People walk past and lean on the front of an outdoor transformer whose oil-filled cooling fins can reach 100 °C, so the fins need a guard that still lets air rise freely from below and out at the top. The bank is 969 mm wide and 880 mm high; its fins reach 261.5 mm from the tank wall and three flat ties across their tips reach 264.5 mm, while nothing may stand more than 280 mm out. Four M8 studs, 510 mm to each side of the bank's centre and 405 mm above and below it, stand on seats 5 mm off the wall, and their nuts must be reached with a socket from the front; 300 guards are needed a year.

Cooling air must pass upward, so the guard is a box with only wire grilles for top and bottom: front, two sides and narrow flanges back along the wall. It is 1.5 mm DC01 sheet, punched, laser-cut, folded, welded to its grilles and painted, 1,070 mm wide, 935 mm high over the grilles and 265 mm deep.

- The front's inner face stands 4 mm before the ties. If someone leans on it, the sheet soon bears on them and not on single fins.
- Upright slots of 4 × 80 mm at 11 mm pitch, 85 × 9 in front and 15 × 9 in each side, let in more air. One slot punch makes them all. Holes of 21 mm would keep out a hand, but not a finger, and the fins lie only 7 mm behind the front, the ties 4 mm. Behind a 4 mm slot ISO 13857 asks for 2 mm, even where children come. Where someone leans the sheet onto the ties, only its own 1.5 mm is left; whether a fingertip then touches them must be tried. The slots leave 32% of the sheet open, against 28% with 21 mm holes at 35.3 mm pitch.
- Lips 20 mm deep stiffen the front's upper and lower edges and leave most of the draught's way open. Alone, they would also leave room for a whole hand. At both ends 3 mm steel wires with 6 mm gaps therefore run from the lip to 5 mm before the tank wall, resistance-welded to the lip. Behind such gaps ISO 13857 asks for 20 mm where children come. The box is 930 mm high, so the hot fins begin 25 mm inside its edges; at 910 mm it would be 15 mm.
- Without support the wires would give way along the wall and let a hand press them onto the fins. A 20 × 5 mm flat bar on edge, welded to both flanges, therefore carries their rear ends, and a like bar halfway to the lip keeps them from being spread. Pushed with 100 N in the middle of its free 980 mm, the rear bar gives 100 × 980³ / (48 × 210,000 × 3,333) = 2.8 mm, and it stands 5 mm off the fins. Wires and bars leave 64% open; the oil's temperature rise must be measured with them in place.
- The 45 mm flanges have 9 mm holes for the studs. A 26 mm hole in the front, opposite each, lets the socket through. It would let a finger through too, so a snap-in plug of heat-stabilised polyamide closes each once its nut is tight. The plug's head has 10 mm of room before the 280 mm limit.

The part in CadQuery (millimetres), without the bought plugs:

```python
"""Fin guard. Wire grilles above and below pass the draught; a socket reaches its nuts through the corner holes."""

import cadquery as cq

CLEAR = {4: 4.5, 5: 5.5, 6: 6.6, 8: 9, 10: 11, 12: 13.5, 16: 17.5}
SHEET = 1.5
FOLD = 2 * SHEET  # outside radius of a bend
FLANGE = 45
TANK_X = 535
GUARD_D = 270
GUARD_H = 930  # its edges stand 25 beyond the fins
GUARD_LIP = 20
GUARD_BAR_T = 5
SLOT_W, SLOT_L, SLOT_PITCH, ROW_PITCH, SLOT_ROWS, SLOTS_FRONT, SLOTS_SIDE = 4, 80, 11, 90, 9, 85, 15  # too narrow for a fingertip
WIRE_D, WIRE_PITCH, WIRES, WIRE_SINK = 3, 9, 118, 0.5  # the welds sink the wires so far
GRILLE_BAR_W, GRILLE_BAR_T, GRILLE_BAR_PITCH = 20, 5, 120
GUARD_STUDS, ACCESS_D = [(sx * 510, sz * 405) for sx in (-1, 1) for sz in (-1, 1)], 26

x, y, z = TANK_X, -GUARD_BAR_T, GUARD_H / 2

# front, sides and rear flanges
depth = GUARD_D - GUARD_BAR_T
middle = cq.Workplane("XY", origin=(0, y - depth / 2, 0))
inside = middle.box(2 * (x - SHEET), depth - 2 * SHEET, GUARD_H, combine=False).edges("|Z").fillet(SHEET)
opening = cq.Workplane("XY", origin=(0, y, 0)).box(2 * (x - FLANGE), 2 * FOLD, GUARD_H)
plan = (
    middle.box(2 * x, depth, 2 * (z - FOLD), combine=False)
    .edges("|Z")
    .fillet(FOLD)
    .cut(inside)
    .cut(opening)
)

# lips above and below
hollow = (
    cq.Workplane("XY", origin=(0, SHEET - GUARD_D, 0))
    .box(2 * x, 2 * GUARD_LIP, 2 * (z - SHEET), centered=(True, False, True))
    .edges("|X and <Y")
    .fillet(SHEET)
)
lips = (
    cq.Workplane("XY", origin=(0, -GUARD_D, 0))
    .box(2 * (x - FOLD), GUARD_LIP, 2 * z, centered=(True, False, True))
    .edges("|X and <Y")
    .fillet(FOLD)
    .cut(hollow)
)

# grilles above and below: wires on a bar along the flanges and one halfway to the lip
bars = (
    cq.Workplane("YZ", origin=(2 * FOLD - x, y - SHEET - (GRILLE_BAR_T + GRILLE_BAR_PITCH) / 2, 0))
    .rarray(GRILLE_BAR_PITCH, 2 * z - GRILLE_BAR_W, 2, 2)
    .rect(GRILLE_BAR_T, GRILLE_BAR_W)
    .extrude(2 * (x - 2 * FOLD))
)
wires = (
    cq.Workplane("XZ", origin=(0, y, 0))
    .rarray(WIRE_PITCH, 2 * z + WIRE_D - 2 * WIRE_SINK, WIRES, 2)
    .circle(WIRE_D / 2)
    .extrude(depth - 2 * FOLD)
)
grilles = bars.union(wires)

result = (
    plan.union(lips)
    # stud holes in the flanges
    .faces(">Y")
    .workplane(origin=(0, y, 0))
    .pushPoints(GUARD_STUDS)
    .circle(CLEAR[8] / 2)
    .cutBlind(-FOLD)
    # access holes in the front, each closed with a snap-in plug once its nut is tight
    .faces("<Y")
    .workplane(origin=(0, -GUARD_D, 0))
    .pushPoints(GUARD_STUDS)
    .circle(ACCESS_D / 2)
    .cutBlind(-FOLD)
    # upright slots through both sides
    .faces(">X")
    .workplane(origin=(x, -GUARD_D / 2, 0))
    .rarray(SLOT_PITCH, ROW_PITCH, SLOTS_SIDE, SLOT_ROWS)
    .slot2D(SLOT_L, SLOT_W, 90)
    .cutBlind(-2 * (x + FOLD))
    # upright slots in the front
    .faces("<Y")
    .workplane(origin=(0, -GUARD_D, 0))
    .rarray(SLOT_PITCH, ROW_PITCH, SLOTS_FRONT, SLOT_ROWS)
    .slot2D(SLOT_L, SLOT_W, 90)
    .cutBlind(-FOLD)
    .union(grilles)
)
```
